A ladder's pail shelf hangs between the two rear legs and turns through about 82 degrees when the ladder folds. Design the pivot it turns on.

All positions are from the ladder's middle plane, to both sides. The shelf's wooden arms are centred at 133.6 mm, the pine legs at 158.6 mm. Spacers fill the gaps. Level seats on the legs' outer faces, 27 mm across, stand at 167.2 mm. Holes may be drilled to suit.

Each arm pulls on the pivot with up to 330 N, because the shelf also ties the frames together. The pivot must not work loose or tilt in the legs. It is never taken out again. 20,000 ladders a year, kept in sheds.

Each arm stands 25 mm inboard of its leg, so the pull bends the pivot with 330 × 25 = 8.3 N·m. Two short pins would lever in their legs and wear the holes. One rod through both legs can't tilt in them, as each side steadies the other.

At 8 mm diameter the bending stress is 8,250 / 50.3 = 164 MPa, which drawn C10C wire takes.

The rod is cut from straightened wire and zinc plated. One end is cold headed to 18 mm across and 3 mm thick, to bear on the leg's seat. The other passes through a 2 mm washer and is peened to 12 mm at assembly, so it needs no thread or nut that could come undone. The length under the head is 336.3 mm: 334.3 mm between the seats, plus the washer. That is up to the peen; the rod is made 4.5 mm longer, 340.8 mm under the head, and the extra forms the peen.

The model, in FreeCAD:

```python
"""Shelf rod. Headed; its tip is peened over a washer.

Origin: on the rod's axis, under the head, at one leg's outer seat, 167.2 mm from the ladder's middle plane.
The shank runs towards -Z, across the ladder.
"""

import FreeCAD as App
import Part
from FreeCAD import Vector

PITCH = 305
TAPER = 45
SEAT_X = 8.6
PIVOT_DROP = 238
SHEET = 2
PLATE_X = 150
PIVOT_D = 8
PIVOT_HEAD_D = 18
PIVOT_HEAD_H = 3
SHORT_PIVOT, PLAY = 20, 0.2  # shank of the rivet that hinges each leg's top to a steel plate; play on each side of the plate
SHELF_PEEN_D = 12
PEEN_H = 2
WASHER_8 = (8.4, 24, 2)
SLOPE = TAPER / 2 / PITCH


def leg_x(drop):
    """Half the distance between the legs' middles."""
    return PLATE_X - PLAY - HINGE_SEAT + drop * SLOPE


HINGE_SEAT = (SHORT_PIVOT - SHEET) / 2 - PLAY  # half the wood at the hinge on top of each leg, not at this rod
SHELF_ROD_GRIP = 2 * (leg_x(PIVOT_DROP) + SEAT_X)  # the shelf turns on one rod through both legs, which can't cock in them
peened = True

length = SHELF_ROD_GRIP + WASHER_8[2]
shank = length + (0 if peened else PEEN_H * (SHELF_PEEN_D / PIVOT_D) ** 2)
rod = Part.makeCylinder(PIVOT_HEAD_D / 2, PIVOT_HEAD_H).fuse(
    Part.makeCylinder(PIVOT_D / 2, shank, Vector(0, 0, -shank))
)
if peened:
    rod = rod.fuse(Part.makeCylinder(SHELF_PEEN_D / 2, PEEN_H, Vector(0, 0, -length - PEEN_H)))

result = rod.removeSplitter()
Part.show(result)
```
